Design half of a road wheel for a tracked tractor; two identical halves stand back to back on the wheel's middle plane. The hub is a steel tube 76.2 mm in diameter that reaches 65 mm to each side of that plane. The tyre is a 4.50-16 with an inner tube: its bead seat is 406 mm in diameter, its beads' outer faces stand 84 mm apart, and it is pumped to 620 kPa. The tube's valve must come from the rim to where a pump can reach it. Track pull loads the wheel with up to 12 kN radially, and the wheel also takes side loads in turns. It runs in salted slush. 1,800 halves a year.

At 1,800 a year a spun dish pays: one mandrel shapes rim, seat and disc from a single 3.04 mm blank of soft DC01. All the bends are rounded so that the sheet can flow.

The flange holds the bead, and the seat tapers by about 5 degrees to grip it. Further in, the sheet comes down to the middle plane in a flat ring at about 172 to 181 mm radius, where the halves touch and are welded. From there it runs outwards as a cone and meets the hub 54 mm off the plane. The two halves thus hold the hub at two rings more than 100 mm apart, which resists side load far better than one flat disc.

One hole is drilled for the valve. It is 19 mm wide, at 180 mm radius, and also cuts into the sloping foot of the rim. With these holes in line in both halves, a straight 8 mm valve stem passes out there, leaning about 35 degrees from the radius, into the open dish between rim and cone, where a pump can reach it.

The cone has no hole. One there would open into the hollow between the two cones, which the valve cannot enter: at the 19 mm hole's inner edge, at 170.5 mm radius, the halves stand only about 0.1 mm apart. It would only let salted slush into the hollow. The slit at that edge is shut with seam sealer after welding, before the wheel is painted.

The wheel's rubber valve protector has a 20.4 mm spigot for a hole in the cone. Its designer is asked to leave it out, one on each wheel; the valve's own screw cap keeps the slush off.

The model, in CadQuery:

```python
"""Wheel half."""

import math

import cadquery as cq

SHEET = 3.04
BEAD_R = 203
RIM_R = 220
RIM_HALF = 45
RIM_T = SHEET
HUB_D = 76.2
VALVE_WAY, VALVE_WAY_D = cq.Location((180, 0, RIM_T)), 19  # lets the tube's valve through from the rim


def wall(t, corners):
    """The section of a sheet that lies on the left of the line."""
    points = [cq.Vector(c[0], c[1], 0) for c in corners]
    runs = [(b - a).normalized() for a, b in zip(points, points[1:])]
    normals = [cq.Vector(-u.y, u.x, 0) for u in runs]

    # each point of the line with the sheet's normal there; three points per bend
    line = [(points[0], normals[0])]
    for i in range(1, len(points) - 1):
        u, v = runs[i - 1], runs[i]
        n1, n2 = normals[i - 1], normals[i]
        middle = (n1 + n2).normalized()
        r = corners[i][2]
        turn = math.atan2(u.cross(v).z, u.dot(v))
        length = r * math.tan(abs(turn) / 2)
        start = points[i] - u * length
        end = points[i] + v * length
        line += [
            (start, n1),
            (start + (n1 - middle) * math.copysign(r, turn), middle),
            (end, n2),
        ]
    line.append((points[-1], normals[-1]))

    near = [(p.x, p.y) for p, n in line]
    far = [(p.x + t * n.x, p.y + t * n.y) for p, n in reversed(line)]

    section = cq.Workplane("XZ").moveTo(*near[0])
    for i in range(1, len(near) - 1, 3):
        section = section.lineTo(*near[i]).threePointArc(near[i + 1], near[i + 2])
    section = section.lineTo(*near[-1]).lineTo(*far[0])
    for i in range(1, len(far) - 1, 3):
        section = section.lineTo(*far[i]).threePointArc(far[i + 1], far[i + 2])
    return section.lineTo(*far[-1]).close()


def drilled(piece, d, place, depth=8):
    """A hole along the place's z axis, to that depth on both sides of it."""
    return piece.cut(cq.Workplane(cq.Plane(place)).circle(d / 2).extrude(depth, both=True))


WHEEL = [(RIM_R + 4, RIM_HALF + 8), (RIM_R - 9, RIM_HALF, 5), (BEAD_R + 0.8 - RIM_T, RIM_HALF, 7), (BEAD_R - 1 - RIM_T, 24, 5), (184, RIM_T, 5),
         (170, RIM_T, 8), (50, 54, 10), (HUB_D / 2 + 0.1, 54)]
piece = wall(RIM_T, WHEEL).revolve(360, (0, 0, 0), (0, 1, 0))

result = drilled(piece, VALVE_WAY_D, VALVE_WAY, depth=25)
```
